A fingertip sensor has to come off a printed plastic finger and go back in exactly the same place. Design the piece that joins them. Datum: the sensor's rear face is y = 0, the sensor lies toward -y, and the joint's axis is x = z = 0.

- Sensor: a slot-shaped socket of 6 x 3 mm, both +0.04/0, lying flat, open to y -11.5. An M2 screw comes up from below at y -9.
- Finger: 15.5 mm wide and 17 mm thick where it is cut, solid behind. The piece stays in it for good.
- A cable of 1.8 mm runs lengthwise, 4.2 mm below the axis, and must stay free.

Worst load: 30 N down at y -26.7, with 10 N of forward drag 12.1 mm above the axis. The sensor must not turn or wobble visibly. We build 20 a year, for use indoors.

At the rear face the load bends the joint with 30 N x 26.7 mm + 10 N x 12.1 mm = 0.92 N m, and the socket allows only a 3 mm thick peg. I make the peg 5.95 x 2.95 mm and 11.5 mm long. Width and thickness are held to +0/-0.04 mm and gauged, because at the usual ±0.1 mm of milling the peg might not enter. That leaves 0.05 to 0.13 mm of play. The M2 screw clamps the peg to the socket's lower face, which stops any wobble, but sideways the play could still put the sensor's nose back a few tenths of a millimetre off. So the nose must be pushed to the same side each time while the screw is tightened. Its section modulus of 6.9 mm³ gives 134 MPa, which 7075-T6 carries with a wide margin.

The shank is turned from bar: 10 mm in diameter, 12 mm long, leaving over 2 mm of plastic each side. Its front face is the shoulder on which the sensor stops. Two grooves, 1.3 mm wide and 0.3 deep, key the adhesive.

Peg and flat are then milled. The flat lies 2.8 mm below the axis, so the cable passes under it with about 0.5 mm to spare.

The M2 thread goes right through the peg, nearly 3 mm of it. A 0.3 mm chamfer leads the peg in.

The model, in OpenSCAD:

```openscad
// Adapter. Along y, with its shoulder at y = 0: the shank is glued into the finger, the peg enters the sensor's socket. The cable runs under the shank's flat.

$fn = 96;

PEG_W = 6;
PEG_H = 3;
PEG_L = 11.5;
PEG_PLAY = 0.05;
LOCK_Y = -9;
LOCK_SCREW = 2;
BREAK = 0.3;
ADAPTER_D = 10;  // in line with the peg
ADAPTER_L = 12;
ADAPTER_FLAT = 2.2;
GLUE_GROOVES = [3.5, 7.5];
GLUE_GROOVE = [1.3, 0.3];  // width, depth
eps = 0.01;

module shank_profile() {
    r = ADAPTER_D / 2;
    difference() {
        polygon([
            [0, 0], [r, 0], [r, ADAPTER_L - BREAK],
            [r - BREAK, ADAPTER_L], [0, ADAPTER_L]
        ]);
        for (y = GLUE_GROOVES)
            translate([r - GLUE_GROOVE[1], y])
                square([GLUE_GROOVE[1] + eps, GLUE_GROOVE[0]]);
    }
}

module shank() {
    difference() {
        rotate([-90, 0, 0])
            rotate_extrude()
                shank_profile();
        // flat for the cable
        translate([-ADAPTER_D, -1, ADAPTER_FLAT - ADAPTER_D / 2 - ADAPTER_D])
            cube([2 * ADAPTER_D, ADAPTER_L + 2, ADAPTER_D]);
    }
}

module peg() {
    r = (PEG_H - PEG_PLAY) / 2;
    rotate([90, 0, 0])
        hull()
            for (side = [-1, 1])
                translate([side * (PEG_W - PEG_H) / 2, 0, -eps]) {
                    cylinder(h = PEG_L - BREAK + eps, r = r);
                    cylinder(h = PEG_L + eps, r = r - BREAK);
                }
}

difference() {
    union() {
        shank();
        peg();
    }
    translate([0, LOCK_Y, 0])
        cylinder(h = PEG_H + 2, d = LOCK_SCREW, center = true);
}
```
